To tension a belt, a robot's tilt motor has to shift 5 mm and then be clamped. The motor's own screws can't do the clamping, because the belt lies over one of them and partly over another. Design the piece that carries the motor instead.

- Motor: 60 mm square, pilot 38.1 × 1.6 mm, four M4 threads on a 47.1 mm square, 10 mm shaft.
- It hangs behind a plate 8 mm thick. That plate has a guide pocket, 60.4 mm wide and 5 deep, with a 3 mm floor that may be slotted.
- Beyond the floor are a pulley 32 mm across and the belt. Beside the shaft the belt's two edges are 16.7 and 16.0 mm from the axis; 23.5 mm toward the driven pulley they are 26.1 and 21.8 mm.
- Clamping is done from the belt's side. Nothing may press on the motor's face.
- Belt pull: 154 N at peak torque.
- 300 a year.

The slide is a 60 mm square plate, 5 mm thick, so it fills the pocket's depth and is guided by its sides. The motor is centred in a 38.2 mm recess and held by four countersunk M4 screws, which lie flush under the pocket's floor.

Three clamp screws stand where the belt isn't: one 22.5 mm behind the shaft and one 24 mm to either side. Seen along the shaft, a 12 mm washer at 24 mm stays at least 0.7 mm off the belt.

Five millimetres would give too little thread. Each clamp point therefore has a 7 mm boss, 2.5 mm high, that runs in a slot of the floor. It ends 0.5 mm below the floor's far face, so the washer clamps the floor and not the boss. The threads stop 1 mm short of the motor, and no screw can touch it.

An M4 × 6 screw engages 3.9 mm, about one diameter, which suits steel better than aluminium. At 2 kN each and a friction of 0.15, three screws hold 900 N.

CAD program (FreeCAD, mm):

```python
"""Motor slide. The tilt motor's own screws lie under the belt; this plate carries it, and is clamped beside the belt. The motor's face is Z = 0."""

import FreeCAD as App
import Part
from FreeCAD import Vector

CLEARANCE = {3: 3.4, 4: 4.5, 5: 5.5, 6: 6.6, 8: 9}
COUNTERSINK = 2.24  # ISO 10642 head over thread
LEAD_IN = 0.5
SMALL_PILOT = 38.1
SMALL_HOLES = 47.1
TILT_SIDE = 60
TILT_SHAFT = 10
SLIDE_T = 5
SLIDE_SCREWS = [(22.5, 0), (0, 24), (0, -24)]
SLIDE_BOSS, SLIDE_FLOOR = (7, 2.5), 1  # each has a boss, which runs in a slot of the pocket's floor and is closed toward the motor


def square(side):
    return [(x * side / 2, y * side / 2) for x, y in ((1, 1), (-1, 1), (-1, -1), (1, -1))]


def holes(z, points, diameter, depth):
    """Plain holes; one of a screw's own diameter is tapped."""
    return [Part.makeCylinder(diameter / 2, depth, Vector(x, y, z - depth)) for x, y in points]


def seats(z, points, diameter, depth):
    """Fitted holes with a lead-in, in a face that looks down."""
    tools = []
    for x, y in points:
        tools.append(Part.makeCone(diameter / 2 + LEAD_IN, diameter / 2, LEAD_IN, Vector(x, y, z)))
        tools.append(Part.makeCylinder(diameter / 2, depth - LEAD_IN, Vector(x, y, z + LEAD_IN)))
    return tools


def countersinks(z, points, thread, depth):
    wide, narrow = COUNTERSINK * thread / 2, CLEARANCE[thread] / 2
    head = wide - narrow
    tools = []
    for x, y in points:
        tools.append(Part.makeCone(narrow, wide, head, Vector(x, y, z - head)))
        tools.append(Part.makeCylinder(narrow, depth - head, Vector(x, y, z - depth)))
    return tools


MIDDLE = [(0, 0)]


def frame_plate(side, corner, thickness):
    plate = Part.makeBox(side, side, thickness, Vector(-side / 2, -side / 2, 0))
    upright = [e for e in plate.Edges if e.BoundBox.ZLength > thickness / 2]
    return plate.makeFillet(corner, upright)


top = SLIDE_T + SLIDE_BOSS[1]
slide = frame_plate(TILT_SIDE, 4.5, SLIDE_T)
bosses = [Part.makeCylinder(SLIDE_BOSS[0] / 2, SLIDE_BOSS[1], Vector(x, y, SLIDE_T)) for x, y in SLIDE_SCREWS]
slide = slide.multiFuse(bosses).removeSplitter()

for tool in (
    seats(0, MIDDLE, SMALL_PILOT + 0.1, 2)
    + holes(SLIDE_T, MIDDLE, TILT_SHAFT + 4, SLIDE_T)
    + countersinks(SLIDE_T, square(SMALL_HOLES), 4, SLIDE_T)
    + holes(top, SLIDE_SCREWS, 4, top - SLIDE_FLOOR)
):
    slide = slide.cut(tool)

result = slide.removeSplitter()
Part.show(result)
```
